The side rails of a conveyor are open steel channels, and their raw ends lie where people walk past. This part closes one end. The channel is 100 mm high and 48 mm deep outside, with walls 5 mm thick; it is of mild steel S235 and painted. Nothing passes through the end, and the only load is a knock from a knee or a trolley. With four ends on each conveyor, 160 are needed a year.

A flat plate welded inside the channel closes the end for good and leaves no loose plug to lose. It is S235 like the channel, so one weld and one coat of paint suit both.

The opening is 90 mm high and 43 mm deep. I cut the plate 89.5 × 43 mm: the half millimetre lets it slide in between the flanges without dressing, and is small enough to weld over. Its outer edge ends level with the flanges.

At 4 mm it is close to the channel's 5 mm wall, so both heat alike under the torch. The two outer corners are rounded to 2 mm, and the two at the web to 8 mm. A steel channel with 5 mm walls isn't square inside: its corners have a radius of about 5 mm, on which a plate with 2 mm corners all round would stop 1.8 mm short of the web and stand out past the flanges by as much. The 8 mm corners clear that radius by about 1.4 mm at the widest, which the weld fills. The blank comes off the laser ready to weld, without holes or bends.

CAD program (CadQuery, mm):

```python
"""Rail cap."""

import cadquery as cq

CHANNEL_H, CHANNEL_W, CHANNEL_T = 100, 48, 5


RAIL_CAP = (CHANNEL_W - CHANNEL_T, CHANNEL_H - 2 * CHANNEL_T - 0.5, 4)  # it closes each end of a side rail
WEB_CORNER, OUTER_CORNER = 8, 2  # at the web the plate clears the channel's inside radius of about 5

# The web lies on the -x side.
result = (
    cq.Workplane("XY")
    .box(*RAIL_CAP, centered=(True, True, False))
    .edges("|Z and <X")
    .fillet(WEB_CORNER)
    .edges("|Z and >X")
    .fillet(OUTER_CORNER)
)
```
